A door latch is opened by a half-round spindle whose two edges, up to 6.4 mm above and below its axis and 1.2 mm in front of it, push a small piece 5.4 mm rearward; that piece pulls a forked plate with 15 N, 200,000 times. The fork, 1.52 mm thick, lies 0.1 mm under a cover and 2.08 mm above the case's floor; its arms are 13.6 mm apart, with facing notches 1.4 mm deep from 0.2 to 3.92 mm behind the axis, repeated for other door sizes, and the cover's window is 13.6 mm high. The fitter must be able to press the piece clear of the notches and slide it along; a 5 mm rod runs on the axis, and a leaf spring below has two 2.2 mm holes 5 mm apart, 5.4 mm behind it; 200,000 a year.

Changing the setting means passing under the fork, so thickness comes first. At 1.52 mm, plus 0.45 mm for the pips that locate the spring, the piece takes 1.97 mm of the 2.08 mm there.

Two teeth, 16.2 mm from tip to tip, fill the notches with about 0.2 mm of play along the pull. They are also wider than the window, so the cover keeps the piece in the case. The body is 13.4 mm high, which lets it move down between the arms when the fitter presses on it through the window.

Its front edge waits 0.1 mm behind the spindle's flat. A round-ended slot 5.8 mm high, open to the front, clears the rod by 0.4 mm above and below.

The load on the teeth is only about 4 MPa, but the spindle rubs the front edge at every opening. The piece is therefore blanked from 16MnCr5, case-hardened and zinc plated. The pips are half-sheared from the sheet in the same tool.

CAD program (CadQuery, mm):

```python
"""Follower. Its two teeth sit in a pair of the plate's notches. To change the backset it is pressed in through the cover's window, slid, and let spring into another pair.
Origin on the front edge, 1.1 mm in front of the spindle's axis; drawn upside down, with the pips up."""

import cadquery as cq

EDGE = 1.2
ROD_R = 2.5
LINK_T = 1.52
WINDOW_Y = 6.8
FOLLOWER_L, TOOTH, TOOTH_Y, PIPS, PIPS_D, PIPS_H = 9, (1.5, 5), 8.1, (6.5, 2.5), 2, 0.45
UP = (True, True, False)
LEFT = (False, True, False)

outline = (
    cq.Workplane("XY")
    .box(FOLLOWER_L, 2 * WINDOW_Y - 0.2, LINK_T, centered=LEFT)
    .union(
        cq.Workplane("XY", origin=(TOOTH[0], 0, 0))
        .box(TOOTH[1] - TOOTH[0], 2 * TOOTH_Y, LINK_T, centered=LEFT)
    )
    .edges("|Z")
    .fillet(0.25)
)
rod_slot = (
    cq.Workplane("XY")
    .slot2D(2 * EDGE + 2 * ROD_R + 0.8, 2 * ROD_R + 0.8)
    .extrude(LINK_T)
)  # clears the locking rod

# half-sheared pips carry the spring
pips = cq.Workplane("XY").pushPoints([(PIPS[0], -PIPS[1]), (PIPS[0], PIPS[1])])
follower = (
    outline.cut(rod_slot)
    .union(pips.circle(PIPS_D / 2).extrude(LINK_T + PIPS_H))
    .cut(pips.circle(PIPS_D / 2).extrude(PIPS_H))
)

result = follower
```
